Here's the middle plate of a combat robot's wedge, the surface an opponent rides up. It's a single piece for a single robot.

The wedge slopes at 30°, with its lip 1.5 mm above the floor. Side plates on the same slope are welded along both edges, 405 mm apart. Two ribs are welded across underneath, centred 155 and 345 mm up the slope from the lip. Behind it is a plastic hood over the electrics. The hood's front is 373 mm behind the lip, measured level, and its screws reach 104 above the floor. The plate should end level and cover the hood's front edge from above, staying below the tyres' 276.

At worst 60 kg sits right on the lip. It gets scraped and rammed all day, and the lip has to slip under things.

The lip is the hard case. Of 60 kg, 510 N acts square to the slope, 155 mm ahead of the first rib: 79,000 Nmm. At 3 mm thick and 405 wide that is 130 MPa. At 2 mm it would be 293 MPa, too close to S355's yield for something that is rammed. S355 rather than mild steel, because it dents less.

The plate is laser cut, bent once and ground. The slope runs 375 mm, 30 past the upper rib, then bends at an inside radius of 6 into a level flange of 66. The flange's underside is 188 above the floor, well over the hood's screws, and it laps the hood's front by about 22 mm.

The lip is ground at 30° from below, so its underside lies level with the floor. A 1 mm land stays at the front; a knife edge would curl at the first hit.

CAD program (CadQuery, mm):

```python
"""Wedge plate, drawn with the slope's underside flat on z = 0 and the lip at y = 0; on the robot it is tilted by 30°, lip down."""

import math
import cadquery as cq

SLOPE, WEDGE_T, WEDGE_BEND_R, LIP_LAND = 30, 3, 6, 1
CENTRE_W = 405
CENTRE_L = 375
CENTRE_FLANGE = 66  # it laps the front of the hood
SLOPE_SIN, SLOPE_COS, SLOPE_TAN = (f(math.radians(SLOPE)) for f in (math.sin, math.cos, math.tan))
LIP_BEVEL = WEDGE_T - LIP_LAND


def wedge_section(length, flange):
    """A plate that runs from its bevelled lip along -x, and ends in a flange that will lie level."""
    along, normal = cq.Vector(-SLOPE_COS, -SLOPE_SIN), cq.Vector(-SLOPE_SIN, SLOPE_COS)
    bend = cq.Vector(-length, -WEDGE_BEND_R)
    inner = bend + normal * WEDGE_BEND_R
    outer = inner + normal * WEDGE_T
    end = inner + along * flange
    end_top = end + normal * WEDGE_T
    return (
        cq.Workplane("YZ")
        .moveTo(0, LIP_BEVEL)
        .lineTo(0, WEDGE_T)
        .lineTo(-length, WEDGE_T)
        .tangentArcPoint((outer.x, outer.y), relative=False)
        .lineTo(end_top.x, end_top.y)
        .lineTo(end.x, end.y)
        .lineTo(inner.x, inner.y)
        .tangentArcPoint((-length, 0), relative=False)
        .lineTo(-LIP_BEVEL / SLOPE_TAN, 0)
        .close()
    )


result = wedge_section(CENTRE_L, CENTRE_FLANGE).extrude(CENTRE_W / 2, both=True)
```
